A robot's turning column needs a floor that joins its tube to the rotation reducer. Heights are from the reducer's output face, radii from its axis.

- Output: Ø97, twelve M5 threads on Ø72. Inside it a Ø44 shaft spins and stands 1 proud. Round it the reducer's fixed housing, Ø115, reaches up to 3 below the output face.
- Tube: Ø280 outside, Ø272 inside, lower end at 11; eight M5 countersunk holes at 18.
- A cable sleeve hangs through the middle: its body is Ø34, its flange has two M3 clearance holes 43 apart.
- A stop dog has a foot 44 × 28 × 6, centred at radius 114, with M6 threads 28 apart. It brings 1.2 kN sideways.
- A fixed buffer reaches up to 5, at radii 96 to 140.
- A 5 mm setting pin passes at radius 85, 125° anticlockwise from the dog, seen from above.
- Load: 140 N m of torque, 118 N m of tilt, 40 kg.
- 120 a year.

Nearly every surface is round, so it is turned from a sawn disc of 6061, then drilled and pocketed on a mill.

A rim 2 mm deep centres it over the Ø97 output. Twelve M5 screws hold it; the tilt adds at most 4 × 118 / (12 × 0.072) = 546 N to one of them. A recess Ø50 and 3 mm deep clears the spinning shaft by 2 mm.

Outside the Ø110 boss the underside rises to 7 mm, which passes 2 mm over the fixed buffer. The web there is 12 mm thick. The dog's foot lies in a 6 mm pocket, so the pocket's walls take the sideways blow and the M6 screws only hold it in. Another 6 mm of web remains above.

The tube fits over a spigot of Ø271.8, 14 mm high. Its inside is hollowed to Ø242, which saves weight and leaves 14.9 mm of wall for the radial M5 threads. The dog's M6 cap screws set this size: their Ø10 heads reach a radius of 119.9. A hollow of Ø240 would leave them only 0.1 mm, and the corner radius that the lathe leaves could keep them from seating. Ø242 gives them 1.1 mm, which clears the 0.8 mm corner of a common turning insert.

CAD program (OpenSCAD, mm):

```openscad
// Column floor. Seats on the rotation reducer's output at z = 0.

$fn = 96;
eps = 0.01;

COLUMN_FIT = 0.2;
LEAD_IN = 0.5;  // chamfer on pilots and seats
ZERO_HOLE = 5.02;
TABLE_Z = 133;
TABLE_T = 25;
TABLE_TOP = TABLE_Z + TABLE_T;
GEAR_OUT = 25;
GEAR_BORE = 36;
GEAR_SHAFT = 44;
GEAR_OUT_D = 97;
GEAR_OUT_PCD = 72;
GEAR_SCREWS = 12;
COLUMN_SEAT = 272;
COLUMN_SPIGOT = 14;
COLUMN_SCREWS = 8;
TUBE_D = 280;
TUBE_Z = 194;
FLOOR_Z = 190;
FLOOR_WEB = 12;
FLOOR_RECESS = 242;  // the recess clears the heads of the dog's screws
FLOOR_BOSS = 110;
FLOOR_SEAT = TABLE_TOP + GEAR_OUT;
DOG_BASE = [44, 28, 6];
DOG_Y = 114;
DOG_SCREW_X = 14;
DOG_CORNER = 5.5;
ROTATION_ZERO = [85, 215];  // radius, angle
LINER_FLANGE = 9;
THREAD_M3 = 0.5;
THREAD_M5 = 0.8;
CLEAR_M5 = 5.5;
CLEAR_M6 = 6.6;

ROTATION_LINER_D = GEAR_BORE - 2;
FLOOR_UNDER = FLOOR_Z - FLOOR_SEAT;
FLOOR_LIP = TUBE_Z - FLOOR_SEAT;
FLOOR_TOP = FLOOR_UNDER + FLOOR_WEB;
COLUMN_FLOOR = [
    [ROTATION_LINER_D, 3],
    [GEAR_SHAFT + 6, 3],
    [GEAR_SHAFT + 6, 0],
    [GEAR_OUT_D, 0],
    [GEAR_OUT_D, -2, LEAD_IN],
    [FLOOR_BOSS, -2, 0.5],
    [FLOOR_BOSS, FLOOR_UNDER],
    [TUBE_D, FLOOR_UNDER, 1],
    [TUBE_D, FLOOR_LIP],
    [COLUMN_SEAT - COLUMN_FIT, FLOOR_LIP],
    [COLUMN_SEAT - COLUMN_FIT, FLOOR_LIP + COLUMN_SPIGOT, 1],
    [FLOOR_RECESS, FLOOR_LIP + COLUMN_SPIGOT, 0.5],
    [FLOOR_RECESS, FLOOR_TOP],
    [ROTATION_LINER_D, FLOOR_TOP, LEAD_IN]
];

function corner(c) = [c[0] / 2, c[1]];
function toward(a, b, size) = a + (b - a) * size / norm(b - a);

// The corners [diameter, z] or [diameter, z, chamfer] of a turned section, as points [radius, z].
function chamfered(profile) = let (n = len(profile)) [
    for (k = [0 : n - 1])
        let (c = profile[k], p = corner(c))
        each len(c) > 2
            ? [for (i = [k + n - 1, k + 1]) toward(p, corner(profile[i % n]), c[2])]
            : [p]
];

module circle_of(pcd, count, start = 0) {
    for (k = [0 : count - 1])
        rotate(start + 360 * k / count)
            translate([pcd / 2, 0, 0])
                children();
}

// Drills down from z = 0.
module drilled(d, depth) {
    translate([0, 0, -depth])
        cylinder(d = d, h = depth + eps);
}

// A blind thread, drilled two pitches deeper.
module tapped(d, pitch, depth) {
    drilled(d, depth);
    drilled(d - pitch, depth + 2 * pitch);
}

module dog_plan() {
    translate([0, DOG_Y])
        offset(r = DOG_CORNER)
            square([DOG_BASE[0] - 2 * DOG_CORNER, DOG_BASE[1] - 2 * DOG_CORNER], center = true);
}

difference() {
    rotate_extrude($fn = 360)
        polygon(chamfered(COLUMN_FLOOR));

    // reducer screws
    translate([0, 0, FLOOR_TOP])
        circle_of(GEAR_OUT_PCD, GEAR_SCREWS)
            drilled(CLEAR_M5, FLOOR_TOP + eps);

    // dog seat and its screws
    translate([0, 0, FLOOR_UNDER - eps])
        linear_extrude(DOG_BASE[2] + eps)
            dog_plan();
    for (s = [-1, 1])
        translate([s * DOG_SCREW_X, DOG_Y, FLOOR_TOP])
            drilled(CLEAR_M6, FLOOR_WEB + eps);

    // rotation zero
    rotate(ROTATION_ZERO[1])
        translate([ROTATION_ZERO[0], 0, FLOOR_TOP])
            drilled(ZERO_HOLE, FLOOR_WEB + eps);

    // liner screws
    translate([0, 0, FLOOR_TOP])
        circle_of(ROTATION_LINER_D + LINER_FLANGE, 2)
            tapped(3, THREAD_M3, 7);

    // column screws, radial in the spigot
    translate([0, 0, FLOOR_LIP + COLUMN_SPIGOT / 2])
        circle_of(COLUMN_SEAT, COLUMN_SCREWS, 180 / COLUMN_SCREWS)
            rotate([0, 90, 0])
                tapped(5, THREAD_M5, 11.5);
}
```
